- Purpose: first gear stage of a window cleaning robot's track drive. With the motor off it must keep the robot from sliding down the pane.
- Datum: the motor's mounting face, along its shaft.
- Motor shaft: 2 mm, knurled to 2.04 mm from 7.5 to 16.5 mm; it ends there.
- Mating wheel: acetal, 26 straight teeth, module 0.6, 20 degree pressure angle, 3.6 mm wide. Its axis crosses square at 12.95 mm, 11.4 mm from the shaft's axis.
- Reduction: 26 to 1.
- Motor: 4.5 mN m at 6,500 rpm, both ways. The wheel pushes back along the shaft with up to 11 N.
- Greased, closed case; expect a friction coefficient near 0.08.
- Two per robot, 120,000 a year.

26 to 1 on 26 teeth means a single start. The centre distance then sets the pitch circle: 2 x (11.4 - 7.8) = 7.2 mm. The lead angle is atan(0.6 / 7.2) = 4.8 degrees, against a friction angle of about 4.9 degrees, so the thread should hold the load, though narrowly; it needs a test with worn-in grease.

Free-machining brass runs well on acetal and conducts heat away from the mesh. The worm is turned, reamed and threaded in one chucking, so thread and bore share an axis. That matters at 6,500 rpm.

It is 8.4 mm across and 10 mm long, from 7.5 to 17.5 mm. The wheel's teeth reach into it over about 8.7 mm, so the thread covers the whole mesh. The plain 2 mm bore is pressed on the knurl, which takes torque and thrust without a screw. Under the thread 1.85 mm of wall remains.

The model, in CadQuery:

```python
"""Worm. Single start, right hand, run in PAO grease with PTFE; its lead angle of 4.8 degrees should hold the robot when the motor stops.
z = 0 is the end toward the motor, 7.5 mm from the motor's mounting face; z runs away from the motor."""

import math
import cadquery as cq

PRESSURE_ANGLE = 20
FINE_MODULE = 0.6
WORM_D = 7.2
WORM_L = 10
WORM_TIP = 0.5
WORM_LEAD, WORM_OUT, WORM_ROOT = math.pi * FINE_MODULE, WORM_D + 2 * FINE_MODULE, WORM_D - 2.5 * FINE_MODULE
MOTOR_SHAFT = 2

spread = ((WORM_OUT - WORM_ROOT) / 2 + 0.1) * math.tan(math.radians(PRESSURE_ANGLE))
turns = math.ceil(WORM_L / WORM_LEAD) + 1
start = (0, 0, -WORM_LEAD)
helix = cq.Wire.makeHelix(WORM_LEAD, turns * WORM_LEAD, WORM_D / 2, center=cq.Vector(*start))
groove = (
    cq.Workplane("XZ", origin=start)
    .polyline([
        (WORM_ROOT / 2, -WORM_TIP / 2),
        (WORM_OUT / 2 + 0.1, -WORM_TIP / 2 - spread),
        (WORM_OUT / 2 + 0.1, WORM_TIP / 2 + spread),
        (WORM_ROOT / 2, WORM_TIP / 2),
    ])
    .close()
    .sweep(helix, isFrenet=True, clean=False)
)

worm = (
    cq.Workplane(cq.Plane(origin=(0, 0, 0), xDir=(1, 1, 0), normal=(0, 0, 1)))
    .circle(WORM_OUT / 2)
    .circle(MOTOR_SHAFT / 2)
    .extrude(WORM_L)
    .cut(groove, clean=False)
)

result = worm
```
